Design the rear half of a fixed-finger claw, the right hand of a toy robot. The two halves meet on a flat seam through the wrist axis and stay together for life. Datum: wrist axis at the flat end of the arm's cuff, y up into the arm, x away from the thumb (mm).

- Cuff: 31 across, with a 6.6 bore. The first 2 mm is a gland of 8.7 for an O-ring 6 x 1.5, and the wall ends at y 3.3. The claw turns all round and must not pull out.
- Front half: locating pins, 1.8 thick and 2.5 long, at (6.4, -5.4) and (5.5, -18).
- Use: hooks a 20 g toy by a handle up to 3 thick.
- Abuse: 67 N in any direction at the fingertips, about 26 below the cuff.
- The accent colour must come from the material.
- 100,000 a year, for indoor play by children over three.

Fingers, palm, thumb and half of the wrist peg are one ABS moulding. Splitting the claw through the wrist axis lets the mushroom-headed peg leave a two-plate mould without slides, and cement then joins the halves.

The peg is 6.4 mm thick with a 3.2 bore, and its 9.2 mm head sits just behind the cuff's wall. Bent alone by 67 x 26 = 1740 N mm it would see 72 MPa, too much for ABS. The palm's flat end therefore runs 0.1 mm from the cuff and takes the tilt. Over 5.3 + 3.9 mm, from palm edge to head, the peg then carries 190 N, or roughly 39 MPa of 45. That is tight and needs a test.

The peg's root needs a rib. It stands on a palm wall only 1.4 mm thick, over a core of 12.4 x 15.6 mm. As a plate clamped all round, that wall alone would see about 0.9 x 190 / 1.4² = 87 MPa, nearly twice what ABS bears. A rib 1.2 mm thick therefore runs under the peg, at x 2 to 3.2, from this wall to the palm's lower wall and as deep as the core. The front half needs the same rib before the claw is made, and its designer is asked for it. The two meet at the seam, and together they take some 225 N over 1.2 x 6.4 mm, or 29 MPa. This one alone would see 225 / (1.2 x 3.2) = 59 MPa, too much for ABS. The rib may leave a faint sink on the palm's face.

Thumb and fingertips leave a mouth of about 4 mm for the handle. Palm, thumb and most of the fingers are cored to avoid sinks. Two 4.2 mm bosses take the front's pins with 0.25 mm of play.

The model, in build123d:

```python
"""Claw back. The outlines are drawn with x away from the thumb; the finished half is mirrored, so its X runs toward the thumb and it lies at -Z of the seam."""

import math
from functools import cache
from build123d import *

WALL = 1.5  # thickness of the peg's head
SHELL = 1.3  # the cuff's bearing wall, behind the gland
DRAFT = 1  # degrees on faces along the pull
CORE_DRAFT = 0.6  # degrees on bosses and ribs
FACE_DRAFT = 2  # degrees of cone on the shoulders of pegs that lie in the parting
SKIRT = 0.5  # bodies run this far past the parting
TALL = 26  # higher than any shell
PLAY = 0.2  # running clearance
GLAND_W = 2
SEAT_L = GLAND_W + SHELL  # gland and bearing together
BOSS_D = 4.2
PIN_D, PIN_L, PIN_POST_D = 1.8, 2.5, 2.6  # locating pins
WRIST_D = 6.4
WRIST_HEAD_D = 9.2
WRIST_BORE_D = 3.2
WRIST_GAP = 0.1
PALM, PALM_H = ((-5.3, 0), (-5.3, -4), (0.4, -9.4), (3, -14.6), (12.2, -12.8), (11.8, -5), (10, 0)), 9.2
PALM_BACK, PALM_BACK_H = ((0.2, 0), (3.6, -6.8), (3.8, -12), (12.2, -12.8), (11.8, -5), (10, 0)), 9.8
FINGERS, FINGERS_H = ((4, -12), (2.4, -17), (0.2, -19.3), (-4.4, -21.9), (-8.4, -22.2), (-8.2, -25.4), (-4.6, -26), (-0.6, -25.6), (3.4, -23.8), (7.6, -20.4), (10.6, -14.6), (10.4, -12)), 9.4
FINGER_LINES, FINGER_STEP = ((9.6, -17.2), (5.8, -22.2), (1.4, -24.9), (-2.8, -25.9)), 0.35  # joints; step from the inner fingers to the outer
HAND_PLATE, HAND_PLATE_H = ((8, -1.6), (8, -11.6), (12.8, -11.6), (12.5, -5), (11.3, -1.6)), 5
THUMB, THUMB_H = ((-4, -2.4), (-8.8, -2.6), (-12.2, -10), (-7.4, -11.6), (-3.6, -5.6)), 5.4
THUMB_TIP, THUMB_TIP_H = ((-13.7, -12.3), (-10.5, -18.2), (-7.6, -18.2), (-5.6, -16), (-7.6, -11), (-10.6, -9.6)), 6
CLAW_PIVOTS = ((6.4, -10, 3.1, 10.5), (4.8, -17.6, 2.1, 10), (-7, -2.6, 2.1, 6.2))  # x, y, radius, height
CLAW_ROOMS = ((((-3.6, -1.5), (-3.6, -3.3), (1.8, -8.4), (4, -12.6), (5.4, -13.4), (3.8, -17.8), (1.2, -20.6), (-2.4, -22.8), (-1.6, -24), (2.6, -22.4), (6.2, -19.2), (8.6, -14.2), (8.8, -11.8), (10.5, -11.4), (10.2, -5.3), (8.8, -1.5)), 7.8),
              (((-6.2, -4.4), (-7.8, -4.4), (-10.6, -10.6), (-12, -12.4), (-9.6, -16.7), (-8.2, -16.7), (-7.3, -15.7), (-8.8, -10.8), (-5.6, -5.8)), 4),
              (((3, -2), (5.2, -6.8), (5.4, -11), (10, -11), (9.8, -5.4), (8.5, -2)), 8.4))
CLAW_PINS = ((6.4, -5.4, PIN_POST_D), (5.5, -18, BOSS_D))  # x, y, post
CLAW_RIB = (2, 3.2, -12, -1)  # x and y of the rib under the wrist peg; its ends run into the palm's walls


def slope(degrees):
    return math.tan(math.radians(degrees))


def grown(points, by):
    """A polygon with every side moved outward."""
    way = math.copysign(1, sum(p[0] * q[1] - q[0] * p[1] for p, q in zip(points, (*points[1:], points[0]))))
    out = []
    for before, p, after in zip((points[-1], *points), points, (*points[1:], points[0])):
        u, v = (Vector(p) - Vector(before)).normalized(), (Vector(after) - Vector(p)).normalized()
        corner = Vector(p) + Vector(u.Y + v.Y, -u.X - v.X) * (way * by / (1 + u.dot(v)))
        out.append((corner.X, corner.Y))
    return tuple(out)


def box(x0, x1, y0, y1):
    return ((x0, y0), (x1, y0), (x1, y1), (x0, y1))


def outline(points, radius=0, z=0):
    """A polygon at height z, its corners rounded as far as its sides allow."""
    edges, ends = [], []
    for before, p, after in zip((points[-1], *points), points, (*points[1:], points[0])):
        p = Vector(*p, z)
        u, v = Vector(*before, z) - p, Vector(*after, z) - p
        half = math.radians(u.get_angle(v)) / 2
        leg = min(radius / math.tan(half), 0.45 * u.length, 0.45 * v.length)
        u, v = u.normalized(), v.normalized()
        ends.append((p + u * leg, p + (u + v).normalized() * (leg / math.cos(half) - leg * math.tan(half)), p + v * leg))
    for (start, mid, end), after in zip(ends, ends[1:] + ends[:1]):
        if radius:
            edges.append(Edge.make_three_point_arc(start, mid, end))
        edges.append(Edge.make_line(end, after[0]))
    return Wire(edges)


def prism(points, z0, z1, draft=DRAFT, radius=0):
    """A polygon drawn from z0 to z1 that narrows by `draft` on the way (widens, if negative)."""
    if not draft:
        return Solid.extrude(Face(outline(points, radius, z0)), (0, 0, z1 - z0))
    return Solid.make_loft([outline(points, radius, z0), outline(grown(points, -abs(z1 - z0) * slope(draft)), radius, z1)], ruled=True)


def cone(x, y, d, z0, z1, draft=0):
    """A round post of diameter d at z0 that narrows by `draft` toward z1 (widens, if negative)."""
    plane = Plane((x, y, z0), z_dir=(0, 0, z1 - z0))
    if not draft:
        return Solid.make_cylinder(d / 2, abs(z1 - z0), plane)
    return Solid.make_cone(d / 2, d / 2 - abs(z1 - z0) * slope(draft), abs(z1 - z0), plane)


def turned(axis, *profile):
    """A body of revolution about an axis from (place along it, diameter) corners. If it lies in the parting, its shoulders are coned for draft."""
    lying = abs(axis.direction.Z) < 0.5
    corners = [list(corner) for corner in ((profile[0][0], 0), *profile, (profile[-1][0], 0))]
    for a, b in zip(corners, corners[1:]):
        if lying and a[0] == b[0] and min(a[1], b[1]):
            max(a, b, key=lambda corner: corner[1])[0] += math.copysign(1, profile[-1][0] - profile[0][0]) * (b[1] - a[1]) / 2 * slope(FACE_DRAFT)
        elif lying and a[0] == b[0]:
            min(a, b, key=lambda corner: corner[1])[0] -= math.copysign(1, profile[-1][0] - profile[0][0]) * (b[1] - a[1]) / 2 * slope(FACE_DRAFT)
    out = Vector(0, 0, -1) if lying else Vector(1, 0, 0)
    return Solid.revolve(Face(Wire.make_polygon([axis.position + axis.direction * s + out * (d / 2) for s, d in corners])), 360, axis)


def parting(z=0):
    """All that lies on the other half's side of the parting plane."""
    return prism(box(-70, 70, -70, 100), z - 30, z, 0)


def stock(x0, x1, y0, y1):
    """The stock under the parting from which pins, bosses and tubes reach into the other half."""
    return prism(box(x0, x1, y0, y1), -12, -SKIRT / 2, 0)


def boss(x, y, end, hole_d):
    """A boss whose hole has a lead-in and is cored down to the wall."""
    deep = TALL - end + 1
    return cone(x, y, BOSS_D, end, TALL, -CORE_DRAFT) - turned(Axis((x, y, end), (0, 0, 1)), (-0.2, hole_d + 0.9), (0.3, hole_d), (deep, hole_d - 2 * deep * slope(CORE_DRAFT)))


def pin(x, y, post=PIN_POST_D):
    """A locating pin on the end of a post."""
    return turned(Axis((x, y, 0), (0, 0, 1)), (-PIN_L, PIN_D - 0.6), (0.3 - PIN_L, PIN_D), (0, PIN_D), (0, post), (TALL, post + 2 * TALL * slope(CORE_DRAFT)))


def pin_boss(x, y):
    return boss(x, y, 0, PIN_D + PLAY + 0.05)


def shell(skin, room, *mirrors):
    """A half shell: its skin less its room, mirrored to its side and hand."""
    with BuildPart() as half:
        add(skin)
        add(room, mode=Mode.SUBTRACT)
        for plane in mirrors:
            mirror(about=plane, mode=Mode.REPLACE)
    return half.part


def wrist_peg(axis, root):
    """The mushroom-headed peg of a hand, from the cuff's end."""
    head = SEAT_L + PLAY
    return turned(axis, (root, WRIST_HEAD_D + 0.6), (-WRIST_GAP, WRIST_HEAD_D + 0.2), (-WRIST_GAP, WRIST_D), (head, WRIST_D), (head, WRIST_HEAD_D), (head + WALL - 0.7, WRIST_HEAD_D), (head + WALL, WRIST_HEAD_D - 1.8))


def bevelled(points, high, radius=0.6):
    """A drafted block of the claw with a bevel round its face."""
    sections = ((-SKIRT, 0), (high - 0.6, -(high - 0.1) * slope(DRAFT)), (high, -0.6 - (high - 0.1) * slope(DRAFT)))
    return Solid.make_loft([outline(grown(points, by), radius, z) for z, by in sections], ruled=True)


@cache
def claw_skin():
    with BuildPart() as skin:
        add(bevelled(FINGERS, FINGERS_H / 2))
        add(bevelled(grown(FINGERS, -FINGER_STEP), FINGERS_H))
        add([cone(x, y, 1, TALL, -1, -DRAFT) for x, y in FINGER_LINES], mode=Mode.SUBTRACT)  # joints of the fingers
        add(bevelled(PALM, PALM_H))
        add(bevelled(grown(PALM_BACK, 0.1), PALM_BACK_H))
        add(bevelled(HAND_PLATE, HAND_PLATE_H))
        add(bevelled(THUMB, THUMB_H))
        add(bevelled(THUMB_TIP, THUMB_TIP_H))
        for x, y, r, high in CLAW_PIVOTS:
            add(turned(Axis((x, y, 0), (0, 0, 1)), (-SKIRT, 2 * r + 0.3), (high - 0.3, 2 * r), (high, 2 * r - 0.6), (high, 1.3 * r), (high - 0.3, 1.1 * r), (high, 0.7 * r)))
        add(prism(box(-20, 20, -WRIST_GAP, 5), -1, TALL, -CORE_DRAFT), mode=Mode.SUBTRACT)
        add(wrist_peg(Axis.Y, -1))
        add(stock(2, 10, -21, -3))
    return skin.part


@cache
def claw_room(side):
    """The inside of a claw half."""
    with BuildPart() as room:
        for points, high in CLAW_ROOMS:
            add(prism(points, -1, high, CORE_DRAFT))
        add(prism(box(*CLAW_RIB), -1, TALL, -CORE_DRAFT), mode=Mode.SUBTRACT)  # leads the peg's pull into the palm
        add(turned(Axis.Y, (-2.5, WRIST_BORE_D), (6, WRIST_BORE_D)))
        add(parting())
        add([pin(x, y, post=post) if side > 0 else pin_boss(x, y) for x, y, post in CLAW_PINS], mode=Mode.SUBTRACT)
    return room.part


result = shell(claw_skin(), claw_room(-1), Plane.XY, Plane.YZ)
```
